- Back half of a small signal box on the side of a welding power source.
- Datum: centre of its back face; x along the source, y up, z outward.
- Fixed to the source by two ST4.2 screws at y = ±72 mm.
- One of the source's own side screws lies under the back, at x = −44, y = −62 mm. Its head is 10 mm across and stands 3.5 mm proud.
- Three round sockets with 20 mm threads and 26 mm flanges, centred at z = 28 mm: one on top at x = −22, two underneath at x = ±22.
- The lid is 106 × 216 mm outside, of 1.5 mm sheet, with its inner face at z = 52 mm. Its long sides reach back over the tray and take four ST4.2 screws at y = ±75, z = 15 mm.
- The electronics hang from the lid.
- Low voltage only; dust and knocks.
- One per station, 300 a year.

The lid brings the long sides, so the tray needs full walls only at top and bottom, where the sockets sit. One blank of 1.5 mm DC01 gives both: laser-cut, folded four times and powder-coated, with no welds.

The end walls are 51.7 mm high and stop 0.3 mm short of the lid, so that the lid closes on its sides. Along the sides stand lips of 24 mm. The lid's screws bite there in 3.3 mm holes, 9 mm below the edge. The tray is 103 mm wide, which with two 1.5 mm lid sides makes 106.

The sockets get 20.4 mm holes. The lower two are 44 mm apart, which leaves 18 mm between flanges for fingers on the plugs. Low lips also leave the sides open while the wires are connected. Two 4.6 mm holes in the back take the mounting screws.

A plain back would land on the head of the source's side screw and stand 3.5 mm off. An 11.5 mm hole at x = −44, y = −62 mm clears the head by 0.75 mm all round, so that the tray screws down flat. The hole runs 1.25 mm into the lip's bend, where a little distortion does no harm.

The end walls are 95 mm wide at their bends, but the lid's sides stand 103 mm apart inside. Straight walls would leave a slot 4 mm wide and almost 50 mm high at each corner, and dust would fall in through the upper two. Above their bends the end walls therefore widen to 102 mm, which leaves 0.5 mm a side, with their free corners rounded 2 mm to clear the lid's bends. Beside each bend a notch of 4 × 3 mm stays open; what dust gets in there falls down the back, clear of the electronics on the lid.

CAD program (CadQuery, mm):

```python
"""Interface tray."""

import cadquery as cq

SHEET, LIP, PILOT_HOLE, SCREW_HOLE, SOCKET_HOLE = 1.5, 24, 3.3, 4.6, 20.4


def folded(plane, width, height, length, t):
    """A sheet on z = 0 with two opposite edges folded up at a radius of t, centred along its length."""
    outside = 2 * t
    return (
        cq.Workplane(plane)
        .moveTo(-width / 2, height)
        .lineTo(-width / 2, outside)
        .tangentArcPoint((outside, -outside))
        .lineTo(width / 2 - outside, 0)
        .tangentArcPoint((outside, outside))
        .lineTo(width / 2, height)
        .lineTo(width / 2 - t, height)
        .lineTo(width / 2 - t, outside)
        .tangentArcPoint((-t, -t))
        .lineTo(-width / 2 + outside, t)
        .tangentArcPoint((-t, t))
        .lineTo(-width / 2 + t, height)
        .close()
        .extrude(length / 2, both=True)
    )


BOX_SCREWS = [(0, y) for y in (-72, 72)]
BOX_W, BOX_H, BOX_D = 106, 216, 52
BOX_SOCKETS = [(-22, 1), (-22, -1), (22, -1)]  # x, and the end wall's side in y
SIDE_HEAD, HEAD_HOLE = (-44, -62), 11.5  # the head of the source's side screw under the back
WALL_HALF, WALL_TOP = BOX_W / 2 - SHEET - 0.5, BOX_D - 0.3  # the end walls stop 0.5 short of the lid's sides
REACH = 7

length, width = BOX_W - 2 * SHEET, BOX_H
bend = 2 * SHEET
flat_length, flat_width = length - 2 * bend, width - 2 * bend

part = (
    cq.Workplane("XY")
    .rect(flat_length, flat_width)
    .extrude(SHEET)
    .union(folded("YZ", width, BOX_D - 0.3, flat_length - 2, SHEET))
    .union(folded("XZ", length, LIP, flat_width - 2, SHEET))
)

# above their bends the end walls widen, to keep dust out at the corners
wall = (
    cq.Workplane("XY")
    .box(2 * WALL_HALF, SHEET, WALL_TOP - 2 * SHEET, centered=(True, False, False))
    .edges("|Y and >Z")
    .fillet(2)
)
for level in (-BOX_H / 2, BOX_H / 2 - SHEET):
    part = part.union(wall.translate((0, level, 2 * SHEET)))

part = part.cut(cq.Workplane("XY").pushPoints([SIDE_HEAD]).circle(HEAD_HOLE / 2).extrude(REACH, both=True))
part = part.cut(cq.Workplane("XY").pushPoints(BOX_SCREWS).circle(SCREW_HOLE / 2).extrude(REACH, both=True))
for x, side in BOX_SOCKETS:
    part = part.cut(
        cq.Workplane("XZ", origin=(x, side * BOX_H / 2, 28)).circle(SOCKET_HOLE / 2).extrude(REACH, both=True)
    )

box_lid_screws = (
    cq.Workplane("YZ", origin=(0, 0, 15))
    .rarray(150, 1, 2, 1)
    .circle(PILOT_HOLE / 2)
    .extrude(BOX_W / 2 + REACH, both=True)
)
part = part.cut(box_lid_screws)

result = part
```
